A large ring nut holds our gas regulator together: it presses the bonnet's flange onto a metal diaphragm seal in the body. Heights are from the top of that flange.

The flange is 56 mm across with a 0.5 mm edge chamfer; the bonnet rises through the nut at 39 mm. The seal is a 52.8 mm circle below the flange, and the force should act over it. The body has an M62 x 1.5 male thread from 8 to 18.5 mm down. Above the thread, a 59.5 mm collar reaches to 1 mm down.

A spanner tightens the nut, greased, to 180 N m, for an estimated 24 kN. Port spanners swing from 19.4 mm down, and a vent in the bonnet starts 13 mm up. Stay within 80 mm across. The outside carries a 75 x 19 mm label. For leak tests, helium must get from outside to a slot through the collar, 1 to 6.5 mm down, wherever the nut stops turning. It stays outside the gas, indoors. 4,000 a year.

The force has to land over the seal, so the lip's underside is cut back 0.5 mm inside 52 mm. It then bears on the flange from 52 to 55 mm, against a seal at 52.8. A flat lip would also press much further in.

I turn the nut from hollow 303 bar. It cuts freely, and no process gas touches it. Thread and clamp face are cut in one chucking, so they run square.

- **Lip:** 4.5 mm thick where it meets the wall. Taken as a plain cantilever, it bends at 6 × 126 N/mm × 3.45 / 4.5² = 129 MPa.
- **Wall:** 68.5 mm outside. At the 62.4 mm groove behind the thread, 24,000 N / 600 mm² gives 40 MPa.
- **Helium path:** a 1.5 mm hole opens into that groove, which leads helium round to the collar's slot at any angle.
- **Outside:** two spanner flats, 66.5 mm apart, cover only the upper 12 mm. About 152° stays round between them; the label needs 125°.

At 23.5 mm high, the nut ends 19 mm down, just above the port spanners.

CAD program (OpenSCAD, mm):

```openscad
// Cap nut. z = 0 is its lower end, 19 mm below the top of the bonnet's flange.
// CAP_Z and BONNET_FLANGE_Z are heights above the base of the regulator's body.

$fn = 192;

CAP_THREAD = 62;
BONNET_FLANGE_Z = 54;
CAP_D = 68.5;
CAP_Z = 35;
CAP_H = 23.5;
CAP_BORE = 39.4;
CAP_CORE_D = 60.4;
CAP_THREAD_L = 12.5;
CAP_RELIEF_D = 62.4;
CAP_RELIEF = 3;
LIP_LAND_D = 52;
LIP_RELIEF = 0.5;  // the lip bears straight over the seal
CAP_AF = 66.5;
FLAT_FROM = 11.5;
LEAK_D = 1.5;
LEAK_H = 14;
TOP_CHAMFER = 1;
CHAMFER = 0.5;

lip = BONNET_FLANGE_Z - CAP_Z;

module profile() {
    relief_top = CAP_THREAD_L + CAP_RELIEF;
    land_top = lip + LIP_RELIEF;
    polygon([
        // outside
        [CAP_THREAD / 2 + CHAMFER, 0],
        [CAP_D / 2 - CHAMFER, 0],
        [CAP_D / 2, CHAMFER],
        [CAP_D / 2, CAP_H - TOP_CHAMFER],
        [CAP_D / 2 - TOP_CHAMFER, CAP_H],
        // bore through the lip
        [CAP_BORE / 2 + CHAMFER, CAP_H],
        [CAP_BORE / 2, CAP_H - CHAMFER],
        [CAP_BORE / 2, land_top + CHAMFER],
        [CAP_BORE / 2 + CHAMFER, land_top],
        [LIP_LAND_D / 2, land_top],
        [LIP_LAND_D / 2, lip],
        // core, thread relief and thread
        [CAP_CORE_D / 2, lip],
        [CAP_CORE_D / 2, relief_top],
        [CAP_RELIEF_D / 2, relief_top],
        [CAP_RELIEF_D / 2, CAP_THREAD_L],
        [CAP_THREAD / 2, CAP_THREAD_L],
        [CAP_THREAD / 2, CHAMFER]
    ]);
}

difference() {
    rotate_extrude() profile();

    // spanner flats
    for (side = [-1, 1])
        translate([side * (CAP_AF + 10) / 2, 0, FLAT_FROM + CAP_H / 2])
            cube([10, CAP_D, CAP_H], center = true);

    // leak-test hole
    translate([0, 0, LEAK_H])
        rotate([0, 90, 0])
            cylinder(d = LEAK_D, h = CAP_D);
}
```
